This part bolts a trolley castor to the trolley and carries its swivel head. Depths run down from the flat mounting face.

- Trolley: four M8 bolts on 80 x 60 or 77 x 60 mm centres, pad 120 x 95 mm, nothing above the face.
- On the swivel axis, a rivet with a 12.2 mm shank and a head 24 mm across and 3.5 mm thick clamps a ball cup to our underside, at depth 11, over a 23 mm circle.
- 28 loose 6 mm balls run under the part on a 55 mm circle, centres at depth 8, with 0.05 mm play.
- The turning fork's inner edge, radius 18, reaches up to depth 10.4.
- A turning dust guard wipes a flat ring 78 to 80 mm across at depth 3. Its foot rises to depth 8 between radii 31.5 and 36.5.

The balls push up with 4 kN on one side. Damp floors; 100,000 a year.

Everything here can be one pressed sheet, so I use 3 mm S355 strip: blanked, pressed, pierced, cased 0.3 mm deep against ball dents, then zinc plated.

The centre is dished until its floor lies at depth 8. Its underside is then at depth 11, where the cup clamps, and the 3.5 mm rivet head stays 4.5 mm below the face.

Around the dish the sheet rises into a ring. Its underside is the ball track, a groove of 3.2 mm radius with flanks of about 28 degrees inside and 25 outside, so the balls are centred as well as loaded. The ring's top stays about 2 mm below the mounting face and never touches the trolley.

Outside the track the sheet steps up to the flat, which gives the dust guard its wiping ring. The plate measures 105 x 85 mm with 12 mm corners. Four slots, 9 x 10.5 mm, take both bolt patterns.

CAD program (CadQuery, mm):

```python
"""Top plate."""

from math import asin, atan2, cos, sin
import cadquery as cq

HEIGHT = 155
PLATE_L, PLATE_W, PLATE_T, PLATE_CORNER = 105, 85, 3, 12
SLOT_D, SLOT_OUTER, SLOT_INNER, SLOT_ACROSS = 9, 80, 77, 60
SLOT_L = SLOT_D + (SLOT_OUTER - SLOT_INNER) / 2
STEP_TOP_R, STEP_FOOT_R, STEP_Z = 39, 32, -3.1  # the foot of the step is the outer shoulder of the ball track
DISH_R, DISH_Z, PLATE_BEND = 14, -8, 3
BALL_D, BALL_PLAY, TRACK = 6, 0.05, 3.2
TRACK_SHIFT = TRACK - BALL_D / 2 - BALL_PLAY  # from a ball's centre to the centre of its wider track
UPPER_R = 27.5
UPPER_Z = -8
PIN_HOLE = 12.2
PLATE_BENDS = [(0, DISH_Z, 0),
               (DISH_R, DISH_Z + PLATE_BEND, PLATE_BEND),
               (UPPER_R, UPPER_Z - TRACK_SHIFT, -TRACK - PLATE_T),
               (STEP_FOOT_R, STEP_Z + PLATE_BEND, PLATE_BEND),
               (STEP_TOP_R, -PLATE_BEND - PLATE_T, -PLATE_BEND - PLATE_T),
               (PLATE_L, 0, 0)]


def under(bends, depth=0):
    """The round body that fills a pressing from below, up to depth under its top face."""
    circles = [(cq.Vector(r, z), radius + depth) for r, z, radius in bends]
    flats = []
    for (a, ra), (b, rb) in zip(circles, circles[1:]):
        slope = atan2((b - a).y, (b - a).x) - asin((rb - ra) / (b - a).Length)
        down = cq.Vector(sin(slope), -cos(slope))
        flats.append((a + down * ra, b + down * rb))

    start, end = flats[0]
    profile = (
        cq.Workplane("XZ")
        .moveTo(0, -2 * HEIGHT)
        .lineTo(start.x, start.y)
        .lineTo(end.x, end.y)
    )
    for start, end in flats[1:]:
        profile = (
            profile
            .tangentArcPoint((start.x, start.y), relative=False)
            .lineTo(end.x, end.y)
        )
    return (
        profile
        .lineTo(end.x, -2 * HEIGHT)
        .close()
        .revolve(360, (0, 0, 0), (0, 1, 0))
    )


outline = (
    cq.Sketch()
    .rect(PLATE_L, PLATE_W)
    .vertices()
    .fillet(PLATE_CORNER)
    .reset()
    .rarray((SLOT_OUTER + SLOT_INNER) / 2, SLOT_ACROSS, 2, 2)
    .slot(SLOT_L - SLOT_D, SLOT_D, mode="s")
    .reset()
    .circle(PIN_HOLE / 2, mode="s")
)

plate = (
    cq.Workplane("XY")
    .placeSketch(outline)
    .extrude(HEIGHT, both=True)
    .intersect(under(PLATE_BENDS))
    .cut(under(PLATE_BENDS, PLATE_T))
)

result = plate
```
